When a robot's gripper hooks into a sack of about 800 by 500 mm, this part holds the cloth down, and later strips it off the hooks. Two cylinder rods, 165 mm either side of its centre along the length, carry it on M6 screws and push with 440 N together. Along each long side, nine hooks of 10 mm rod, 66 mm apart and centred on the same middle, swing in through its level. Their points come to 65 mm from the long centre line. Its weight counts against the robot's payload. Indoors, damp, gritty; 200 a year.

To hold the cloth while the points come up through it, the part has to press between the hooks as well as inside them. I therefore make a flat plate wider than the gap between the points, 156 mm, and notch its edges where the hooks pass.

A notch is 16 mm wide, which gives a hook 3 mm on each side, and 20 mm deep, so its floor lies 58 mm from the centre line, 7 mm beyond the points. The plate is 440 mm long: seven hooks a side use notches, and the outermost pass 39 mm clear of its ends.

Aluminium 6061-T6, 4 mm thick, weighs about 0.7 kg. With 440 N spread over it, the middle between the rods sees 12 N m, and across two notches that is 39 MPa. It is laser-cut, and its edges are broken on the mill so they don't cut the cloth.

The model, in build123d:

```python
"""Press plate, in its raised position. X runs along its length, and z = 0 is the face of the robot's tool flange, 253 mm above the plate's top."""

import math
from dataclasses import dataclass, replace
from build123d import *

DOWN = Vector(0, 0, -1)
CLEARANCE = {3: 3.4, 4: 4.5, 5: 5.5, 6: 6.6, 8: 9, 10: 11, 12: 13.5, 16: 17.5}
COUNTERBORE = {4: 8, 5: 9.5, 6: 11, 8: 14, 10: 18, 12: 20, 16: 26}


def corners(x, y, z=0):
    return tuple(Vector(i * x, j * y, z) for i, j in ((1, 1), (-1, 1), (-1, -1), (1, -1)))


def spot(place, x=0, y=0, z=0):
    return (place * Pos(x, y, z)).position


def heading(place, x=0, y=0, z=1):
    return spot(place, x, y, z) - place.position


@dataclass(frozen=True)
class Holes:
    """Like holes from the points at, against the direction out. kind: tap, clear (for a screw), ream, bore or drill.
    sink: a counterbore or spot face that rises so far above those points."""
    kind: str
    size: float
    at: tuple
    out: Vector
    depth: float
    sink: float = 0
    through: bool = False
    sink_d: float = 0

    @property
    def d(self):
        return CLEARANCE[self.size] if self.kind == "clear" else self.size

    @property
    def counterbore(self):
        return self.sink_d or COUNTERBORE[self.size]

    def on(self, place):
        return replace(self, at=tuple(spot(place, *p) for p in self.at), out=heading(place, *self.out))

    def places(self, place=Location(), lift=0):
        return [place * Location(Plane(p + self.out * lift, z_dir=self.out)) for p in self.at]

    def tapped(self, depth, through=False):
        """The threads that these screws meet where they leave their clearance holes."""
        return Holes("tap", self.size, tuple(p - self.out * self.depth for p in self.at), self.out, depth, through=through)


TINE_COUNT = 9
TINE_PITCH = 66
PRESS_X, PRESS_Z, PRESS_PLATE, PRESS_NOTCH = 165, -253, (440, 156, 4), (16, 20)  # the hooks' points pass through the notches
PRESS_BOLTS = Holes("clear", 6, tuple(Vector(k * PRESS_X, 0, PRESS_Z - PRESS_PLATE[2]) for k in (-1, 1)), DOWN, PRESS_PLATE[2])


def outline(points, on=Plane.XY):
    """A polygon of (x, y) or (x, y, corner radius)."""
    points = list(points)
    if sum(a[0] * b[1] - a[1] * b[0] for a, b in zip(points, points[1:] + points[:1])) < 0:
        points.reverse()
    p, bends, edges = [Vector(c[0], c[1]) for c in points], [], []
    for a, b, c, (_, _, *radius) in zip(p[-1:] + p, p, p[1:] + p[:1], points):
        u, v = (a - b).normalized(), (c - b).normalized()
        half, r = math.radians(u.get_angle(v)) / 2, sum(radius)
        bends.append((b + u * r / math.tan(half), b + (u + v).normalized() * r * (1 / math.sin(half) - 1), b + v * r / math.tan(half)) if r else (b,))
    for bend, following in zip(bends, bends[1:] + bends[:1]):
        edges += [Edge.make_three_point_arc(*bend)] if len(bend) == 3 else []
        edges.append(Edge.make_line(bend[-1], following[0]))
    return on * Face(Wire(edges))


def oblong(width, height, radius, z=0):
    return outline([(p.X, p.Y, radius) for p in corners(width / 2, height / 2)], Plane.XY.offset(z))


def disc(d, z0, z1, mode=Mode.ADD):
    with Locations((0, 0, (z0 + z1) / 2)):
        Cylinder(d / 2, abs(z1 - z0), mode=mode)


def bore(d, z0, z1):
    disc(d, z0, z1, Mode.SUBTRACT)


def drill(*patterns):
    for holes in patterns:
        with Locations(*holes.places()):
            bore(holes.d, -holes.depth - holes.through, 0.5 * holes.through)
            if holes.sink:
                bore(holes.counterbore, 0, holes.sink)


def through(body, place, way, *points):
    """Not used for this plate."""
    return [(body, spot(place, *p), heading(place, *way).normalized()) for p in points]


(length, width, thick), (notch, depth) = PRESS_PLATE, PRESS_NOTCH
with BuildPart() as plate:
    extrude(oblong(length, width, 10, PRESS_Z), -thick)
    with BuildSketch(Plane.XY.offset(PRESS_Z)):
        with GridLocations(TINE_PITCH, width, TINE_COUNT - 2, 2):
            RectangleRounded(notch, 2 * depth, 5)
    extrude(amount=-thick, mode=Mode.SUBTRACT)
    drill(PRESS_BOLTS)

result = plate.part
```
